Holds 40 L of spray liquid in the middle of a drone, and lifts out for cleaning.

Datum: a point in the drone's middle plane; x aft, y starboard, z up; ground at z = -560.

- Side beams, 60 mm high with inner faces at y = ±155, pass through the middle height and climb aft at 10.2°; at x = 0 they span z = -73 to -12. Above them ±225 is free.
- A front frame ends at x = -208, and a battery begins at x = 158.
- Weighing supports: a flat pad under each shoulder, 32 x 24 mm, with a socket in which an M6 screw head at (78, ±170, 14) stands as a peg, and a saddle under the front edge near x = -165. An M6 thumb screw at (-183, 0, 24) ties the front.
- Filler: axis through (0, -126, 182), tipped 8° to port. A collar with a 104.2 mm bore snaps on by four windows, 25 x 6.5 mm and 90° apart, with their lower edges 11 mm below the neck's mouth.
- Outlet: a 36 mm spout, welded on at x = 77, y = 0, z = -348. Its 24 mm pilot, with a 19 mm bore, enters the tank's wall. A filter and two pumps, about 0.9 kg, hang on it.
- Flowmeter: M4 screws at (118, ±30, -195).
- Manoeuvres reach 2.15 g.
- The level must show from outside. Farm chemicals; 20,000 a year.

HDPE resists farm chemicals, and left uncoloured it shows the level. At this volume I blow it in one piece, which leaves no seam to weld round 40 L. The wall is 3 mm.

The beams set the shape. The belly hangs between them, about 304 mm wide, and the shoulders spread above them to about 416 mm, so the tank rests on its shoulders. Full, with about 2 kg of tank and 1.3 kg of pumps, filter and fittings, it presses with 43.3 × 2.15 × 9.81 = 910 N, shared by the supports. A low dome closes the top. Below, the front sweeps back in one arc into a narrow sump, so the liquid runs to the outlet. About 0.2 L stays below the spout's bore, and must be tipped out when the tank is cleaned. By estimate it holds about 41 L, to be checked on the first moulding.

The mould parts through the neck. Four flat-bottomed lugs on the neck hold the collar. A groove in the back makes room for the flowmeter, and small dents mark 10, 15 and 30 L. Dents for 20 L couldn't be read: at z = -61 they would lie behind the beams, 6 to 10 mm above their lower edges. So the middle pair marks 15 L, at z = -122, some 50 mm below the beams. Outlet and screw inserts get drilled holes, in one jig. Large radii keep the blown wall from thinning at corners.

CAD program (CadQuery, mm):

```python
"""Tank."""

from math import atan2, cos, degrees, radians, tan

import cadquery as cq

DRAFT = 1.5
FRONT, REAR = (-308, 0, 480), (212, 0, 574)
BEAM_Y = 170
BEAM_H = 60
BEAM_RUN, BEAM_CLIMB = REAR[0] - FRONT[0], REAR[2] - FRONT[2]
BEAM_SLOPE = degrees(atan2(BEAM_CLIMB, BEAM_RUN))
TANK, TANK_WALL = (-100, 0, 560), 3
NECK = cq.Location((0, -126, 182), (1, 0, 0), 8)
NECK_D = 104
NECK_LUG = (24, 6, 2)
LUG_Z = -11
OUTLET = (96, -348)
OUTLET_D = 36
OUTLET_STUB = 77
OUTLET_BORE = 24
METER = (118, -195)
TANK_FRONT = -182
TIE_REACH = 20
TIE_PLAY = 0.04
TIE_T = 4
TIE_UP = 34
UP, DOWN, SIDES = (0, 0, 1), (0, 0, -1), (-1, 1)


def slope(angle):
    return tan(radians(angle))


def spot(place, *point):
    return cq.Vector((place * cq.Location(point)).toTuple()[0])


def way(place, *direction):
    return spot(place, *direction) - spot(place, 0, 0, 0)


def turned(profile, on="XZ", angle=360):
    """Revolves (radius, height) corners about the plane's y axis."""
    return cq.Workplane(on).polyline(profile).close().revolve(angle, (0, 0, 0), (0, 1, 0))


def blend(body, parts, r):
    """Rounds the edges of a body that none of its parts had, where they meet."""
    old = cq.Compound.makeCompound([e for part in parts for e in part.edges().vals()])

    def is_new(edge):
        points = [edge.positionAt(t) for t in (0.3, 0.6)]
        return any(cq.Vertex.makeVertex(p.x, p.y, p.z).distance(old) > 1e-3 for p in points)

    return body.edges().filter(is_new).fillet(r)


def paired(*facets):
    return [((n[0], s * n[1], n[2]), (p[0], s * p[1], p[2])) for n, p in facets for s in SIDES]


def faceted(facets, radius, inset=0, core=None):
    """The solid behind flat facets (outward normal, a point) and within the radius of a curved core, with all edges rounded; inset gives the room inside a wall."""
    solid = (core or cq.Workplane().box(1200, 1200, 1200)).val()
    for normal, point in facets:
        out = cq.Vector(normal).normalized()
        solid = solid.cut(cq.Solid.makeCylinder(2000, 2000, cq.Vector(point) - out * radius, out))
    hollow = solid.Solids()[0].shell([], radius - inset)
    skin = max(hollow.Shells(), key=lambda shell: shell.Area())
    return cq.Workplane(obj=cq.Solid.makeSolid(skin))


def beam_place(side):
    return cq.Location((FRONT[0], side * BEAM_Y, FRONT[2]), (0, 1, 0), -BEAM_SLOPE)


def beam_height(x):
    return FRONT[2] + (x - FRONT[0]) * slope(BEAM_SLOPE)


CELL_AT = 290
CELL_SEAT = 8


def cell_place(side):
    """On the beam, turned about its seat to lie along the tank's drafted side."""
    return beam_place(side) * cq.Location((CELL_AT + CELL_SEAT, 0, BEAM_H / 2), (0, 0, 1), -side * DRAFT) * cq.Location((-CELL_SEAT, 0, 0))


LEAN = slope(DRAFT)
TANK_CHEEKS = paired(((0.04, 1, 0.03), (0, 208, 0)), ((-LEAN, 1, 0.03), (0, 208, 0)))
TANK_CROWN, TANK_FALL, TANK_BACK, CROWN_ARC = 158, (56, 8), 146, 1100  # the top is a dome: its height, its fall to the front and to the back, its back, its radius across
TANK_ROUND, TANK_BROW, BELLY_ROUND, SUMP_ROUND, SUMP_BACK = 64, 18, 36, 34, 72  # radii of the top, under its shoulders, of belly and sump; the sump's flat back
BELLY_FRONT, BELLY_KNEE, BELLY_ARC = -158, -95, 330  # under the knee its front sweeps back in one arc
TANK_UNDER = [(-400, 400 * LEAN), (0, 0), (400, 400 * slope(BEAM_SLOPE)), (400, 400), (-400, 400)]  # aft of x = 0 the shoulders climb with the beams; ahead of it they rise forward by the draft
TANK_FLANKS = paired(((LEAN, 1, -0.02), (0, 152, 0)), ((-LEAN, 1, -0.02), (0, 152, 0)))
TANK_BELLY = [(UP, (0, 0, 70)), ((1, 0, 0), (140, 0, 0)), ((0.3, 0, -1), (140, 0, -296)), ((1, 0, 0.6), (140, 0, -10)), *TANK_FLANKS]
TANK_SUMP = [(UP, (0, 0, -160)), ((-1, 0, 0), (-108, 0, 0)), ((1, 0, 0), (200, 0, 0)), ((-1, 0, -0.88), (-112, 0, -248)), ((-0.1, 0, -1), (0, 0, -376)), ((LEAN, 0, -1), (0, 0, -376)),
             *paired(((LEAN, 1, -0.05), (0, 126, -300)), ((-LEAN, 1, -0.05), (0, 126, -300)))]
TANK_GROOVE = [((-1, 0, 0), (METER[0], 0, 0)), ((1, 0, 0), (200, 0, 0)), ((-0.8, 0, 1), (METER[0], 0, -70)), (DOWN, (0, 0, -400)), *paired(((-0.8, 1, 0), (METER[0], 42, 0)))]
TANK_TICKS = [*[(f, z) for f in TANK_FLANKS[:2] for z in (-185, -122)], *[(f, 43) for f in TANK_CHEEKS[:2]]]  # facet and height of 10, 15 and 30 litres; 20 would hide behind the beams, and 40 stand at the foot of the neck
LEVEL = NECK.inverse  # the tank is drawn as it hangs in its mould, from the mouth of its upright neck
OUTLET_AXIS = cq.Plane(spot(LEVEL, 0, 0, OUTLET[1]), cq.Vector(0, 0, 1), cq.Vector(0, 1, 0))
METER_SCREWS, INSERT_WALL, INSERT_FLANGE = [(s * 30, 0) for s in SIDES], 1.5, 1
CELL_NOSE = (FRONT[0] - TANK[0] - TANK_FRONT + INSERT_FLANGE + TIE_PLAY, 70)  # the front cell's face, and the height of its screws
FRONT_TIE = cq.Location((FRONT[0] - CELL_NOSE[0] - TIE_REACH - TIE_T, 0, FRONT[2] + CELL_NOSE[1]))
CELL_H = (TANK[2] - beam_height(TANK[0])) * cos(radians(BEAM_SLOPE)) - BEAM_H / 2
TIE_INSERTS = [*[cell_place(s) * cq.Location((CELL_SEAT, 0, CELL_H - INSERT_FLANGE), (1, 0, 0), 180) for s in SIDES],
               FRONT_TIE * cq.Location((TIE_REACH + TIE_T + TIE_PLAY, 0, TIE_UP), (0, 1, 0), -90)]
# at, along, d, depth
TANK_HOLES = [(spot(LEVEL, OUTLET_STUB, 0, OUTLET[1]), (-1, 0, 0), OUTLET_BORE, 6), *[(spot(LEVEL, METER[0], y, METER[1]), (-1, 0, 0), 4 + 2 * INSERT_WALL, 5) for y, _ in METER_SCREWS],
              *[(spot(p, 0, 0, -INSERT_FLANGE), way(p, *DOWN), 6 + 2 * INSERT_WALL, 5) for p in [(cq.Location(TANK) * NECK).inverse * seat for seat in TIE_INSERTS]]]


def levelled(body):
    return cq.Workplane(obj=body.val().moved(LEVEL))


def level_tick(facet, z, inset):
    (a, b, c), (_, y, level) = facet
    start = cq.Vector(10, y - (10 * a + (z - level) * c) / b, z) + cq.Vector(a, b, c).normalized() * 1.6
    along = cq.Plane(start, cq.Vector(a / b, 1, 0), cq.Vector(0, 0, -1))
    return levelled(turned([(0, -3), (1 + inset, -3), (2 + inset, 0), (2 + inset, 22), (1 + inset, 25), (0, 25)], along))


def tank_belly(inset):
    arc = BELLY_ARC - BELLY_ROUND
    middle = BELLY_FRONT + BELLY_ARC
    core = (
        cq.Workplane("XZ", origin=(0, 200, 0))
        .moveTo(middle - arc, BELLY_KNEE)
        .threePointArc((middle, BELLY_KNEE - arc), (middle + arc, BELLY_KNEE))
        .lineTo(middle + arc, BELLY_KNEE + 400)
        .lineTo(middle - arc, BELLY_KNEE + 400)
        .close()
        .extrude(400)
    )
    return faceted(TANK_BELLY, BELLY_ROUND, inset, core)


def tank_top(inset):
    crown, front, back = TANK_CROWN - TANK_ROUND, TANK_FRONT + TANK_ROUND, TANK_BACK - TANK_ROUND
    apex = cq.Vector(0, 0, CROWN_ARC)
    eaves = [cq.Vector(x, 0, CROWN_ARC - fall) for x, fall in zip((front, back), TANK_FALL)]
    arcs = [cq.Edge.makeTangentArc(apex, cq.Vector(eave.x, 0, 0), eave) for eave in eaves]
    corners = [eaves[0], cq.Vector(front, 0, CROWN_ARC - 200), cq.Vector(back, 0, CROWN_ARC - 200), eaves[1]]
    sides = [cq.Edge.makeLine(p, q) for p, q in zip(corners, corners[1:])]
    dome = (
        cq.Workplane("XZ")
        .newObject([cq.Wire.assembleEdges([*arcs, *sides])])
        .toPending()
        .revolve(30, (0, 0, 0), (1, 0, 0))
        .rotate((0, 0, 0), (1, 0, 0), -15)
        .translate((0, 0, crown - CROWN_ARC))
    )
    top = faceted(TANK_CHEEKS, TANK_ROUND, inset, dome)
    # shrinking and growing again rounds the corners
    under = (
        cq.Workplane("XZ", origin=(0, 250, 0))
        .polyline(TANK_UNDER)
        .close()
        .offset2D(-100)
        .offset2D(100 - inset)
        .extrude(500)
    )
    return blend(top.intersect(under), (top, under), TANK_BROW - inset)


def tank_sump(inset):
    behind = cq.Workplane("YZ", origin=(SUMP_BACK - inset, 0, 0)).rect(1200, 1200).extrude(600)
    return faceted(TANK_SUMP, SUMP_ROUND, inset).cut(behind).faces(">X").edges().fillet(7 - inset)


def tank_form(inset, neck=0):
    r = NECK_D / 2 - inset
    belly, groove = levelled(tank_belly(inset)), levelled(faceted(TANK_GROOVE, 10, -inset))
    tank = blend(belly.cut(groove), (belly, groove), 8 - inset)
    for form in (levelled(tank_top(inset)), levelled(tank_sump(inset))):
        tank = blend(tank.union(form), (tank, form), 4 + inset)
    mouth = turned([(0, -70), (r + 8, -70), (r, -22), (r, neck), (0, neck)])
    tank = blend(tank.union(mouth), (tank, mouth), 2 + inset)

    angle, high, proud = NECK_LUG
    if inset:
        across = cq.Plane(cq.Vector(r - 2.2, 0, LUG_Z + 2.8), cq.Vector(-1, 0, 0), cq.Vector(0, 0, -1))
        lug = turned([(0, -11), (0.5, -11), (2.4, -7.5), (3.1, -2), (3.1, 2), (2.4, 7.5), (0.5, 11), (0, 11)], across)  # the wall sinks in behind each lug
    else:
        lug = turned([(r - 1, LUG_Z), (r + proud, LUG_Z), (r + proud, LUG_Z + 2), (r - 1, LUG_Z + high + 2)], angle=angle)  # the collar snaps over these
        lug = lug.rotate((0, 0, 0), (0, 0, 1), -angle / 2)
    for k in range(4):
        tank = tank.union(lug.rotate((0, 0, 0), (0, 0, 1), 90 * k))

    spout, tip = OUTLET_D / 2 - inset, OUTLET_STUB - inset
    stub = turned([(0, 50), (spout, 50), *([(spout, tip - 1), (spout - 1.5, tip)] if inset else [(spout, tip)]), (0, tip)], OUTLET_AXIS)
    if inset:
        tank = blend(tank.union(stub), (tank, stub), inset + 0.8)
    else:
        tank = tank.union(stub)
    for facet, z in TANK_TICKS:
        tank = tank.cut(level_tick(facet, z, inset))
    return tank


tank = tank_form(0).cut(tank_form(TANK_WALL, 1))
for at, along, d, depth in TANK_HOLES:
    along = cq.Vector(along)
    drill = cq.Solid.makeCylinder(d / 2, depth + 0.5, at - along * 0.5, along)
    tank = tank.cut(cq.Workplane(obj=drill))

result = tank
```
